The optics head of a desktop laser marker needs a cover over its top and both long sides. Datum: middle of the bed's underside at the front plate's inner face; y back, z up, mm.

1. Bed: 108.8 wide, with a ledge 111 wide whose top is at z 1.5; the cover stands there.
2. End plates close both ends. Their outline is 112 wide and 98.5 high with top corners of radius 14. The rear one's inner face is at y 366. The front one rises to z 30, then leans back 20°.
3. Aluminium ribs, fixed for good inside both ends, take the plates' upper screws.
4. Contents reach x ±53.5 and z 92.5.
5. About 90 W of heat leaves with the air. Two 60 mm fans at y 257.5 and 319.5 blow upward, 22 m³/h each.
6. Nothing thicker than 3 mm may enter.
7. The shop's tumbler takes pieces up to 300 long; moulds are not affordable at 1,000 a year.

With moulds ruled out, I roll the cover from one sheet of 5052, 1.5 mm thick, which bends well and welds to the ribs. Two shoulders of 14 mm outside radius follow the end plates. The inside width is 109 mm, so it slips over the bed with 0.1 mm a side and stands on the ledge. The front edges rise upright, then slant back at 20° to meet the front plate.

All vents are laser-cut slots 2 mm wide, under the 3 mm limit. The top has 48 slots of 22 mm in two rows, about 2,070 mm² open. The fans' 44 m³/h passes at 0.0122 / 0.00207 = 5.9 m/s if it all leaves there. Each side has 26 slots for air to enter.

At 366 mm the piece is too long for the tumbler. The outer edges of the slots and the lower rims are therefore brushed to a 0.2 mm break before anodising.

The model, in build123d:

```python
"""Head cover. The origin lies 18 mm behind the brief's datum, so each y here is 18 less than the brief's; x and z are the same."""

import math
from build123d import *

UP = (0, 0, 1)
FRONT = (0, -1, 0)
LEFT = (-1, 0, 0)
RIGHT = (1, 0, 0)
SIDES = (1, -1)
SHEET_BREAK = 0.2  # the break brushed on outer cut edges
HEAD_W = 112
HEAD_H = 98.5
HEAD_FRONT = -20
HEAD_REAR = 350
HEAD_R = 14
COVER_T = 1.5
COVER_LIP = 1.5
END_T = 2
KNEE, LEAN, KNEE_R = 30, 20, 4  # the front stands upright to the knee, then leans back
FRONT_BANK_Y, FRONT_BANK_Z, FRONT_BANK = 44.5, 19, (30, 35, 40, 45, 45, 40, 35, 30)
SIDE_BANK_YS, SIDE_BANK_Z, SIDE_BANK_L, SIDE_BANK_N = (163, 218.5, 274), 29.5, 38, 6
TOP_VENT_X, TOP_VENT_Y, TOP_VENT_L, TOP_VENT_N = 20, 143, 22, 24
VENT_PITCH, VENT_W = 8, 2


def break_edges(rims):
    chamfer([edge for rim in rims for edge in rim.edges()], SHEET_BREAK)


def arch(wide, z0, z1, top_r, low_r=0):
    """The head's section."""
    with BuildSketch() as section:
        with Locations((0, z0)):
            Rectangle(wide, z1 - z0, align=(Align.CENTER, Align.MIN))
        fillet(section.vertices().group_by(Axis.Y)[-1], top_r)
        if low_r:
            fillet(section.vertices().group_by(Axis.Y)[0], low_r)
    return section.sketch


def cover_front(z):
    """The y of the cover's slanted front edge."""
    return HEAD_FRONT + END_T + (z - KNEE) * math.tan(math.radians(LEAN))


def brow_cut():
    """What the laser and the brush take off before the cover's upper front edge, which stands square to the sheet; x forward, y from the shoulders' axes."""
    reach = 2 * COVER_T
    Polygon((0, HEAD_R - reach), (reach, HEAD_R - reach), (reach, HEAD_R + reach), (-reach - SHEET_BREAK, HEAD_R + reach), (0, HEAD_R - SHEET_BREAK), align=None)


y0, y1 = HEAD_FRONT + END_T, HEAD_REAR - END_T
with BuildPart() as cover:
    with BuildSketch(Plane.YZ) as side:
        Polygon((y0, COVER_LIP), (y1, COVER_LIP), (y1, HEAD_H), (cover_front(HEAD_H), HEAD_H), (y0, KNEE), align=None)
        fillet(side.vertices().filter_by_position(Axis.Y, KNEE - 1, KNEE + 1), KNEE_R)
    extrude(amount=HEAD_W / 2, both=True)
    rear = Plane.XZ.offset(-y1)
    extrude(rear * arch(HEAD_W, 0, HEAD_H, HEAD_R), y1 - y0, mode=Mode.INTERSECT)
    extrude(rear * arch(HEAD_W - 2 * COVER_T, 0, HEAD_H - COVER_T, HEAD_R - COVER_T), y1 - y0, mode=Mode.SUBTRACT)
    crown, centre = HEAD_W / 2 - HEAD_R, HEAD_H - HEAD_R
    with BuildSketch(Plane((0, cover_front(HEAD_H) + 0.05, centre), FRONT, LEFT)):
        brow_cut()
    extrude(amount=crown, both=True, mode=Mode.SUBTRACT)
    for s in SIDES:
        for a in map(math.radians, range(0, 91, 15)):
            with BuildSketch(Plane((s * crown, cover_front(centre + HEAD_R * math.cos(a)) + 0.05, centre), FRONT, (-math.cos(a), 0, s * math.sin(a)))):
                brow_cut()
        loft(mode=Mode.SUBTRACT)
    with BuildSketch(Plane.YZ):
        for k, long in enumerate(FRONT_BANK):
            with Locations((FRONT_BANK_Y, FRONT_BANK_Z + k * VENT_PITCH)):
                SlotOverall(long, VENT_W)
        with Locations(*[(y, SIDE_BANK_Z + k * VENT_PITCH) for y in SIDE_BANK_YS for k in range(SIDE_BANK_N)]):
            SlotOverall(SIDE_BANK_L, VENT_W)
    extrude(amount=HEAD_W, both=True, mode=Mode.SUBTRACT)
    with BuildSketch(Plane.XY.offset(HEAD_H)):
        with Locations(*[(s * TOP_VENT_X, TOP_VENT_Y + k * VENT_PITCH) for s in SIDES for k in range(TOP_VENT_N)]):
            SlotOverall(TOP_VENT_L, VENT_W)
    extrude(amount=-COVER_T, mode=Mode.SUBTRACT)
    left, right, top = (cover.faces().sort_by(Axis((0, 0, 0), way))[-1] for way in (LEFT, RIGHT, UP))
    break_edges([f.edges().sort_by(Axis.Z)[0] for f in (left, right)] + [w for f in (left, right, top) for w in f.inner_wires()])

result = cover.part
```
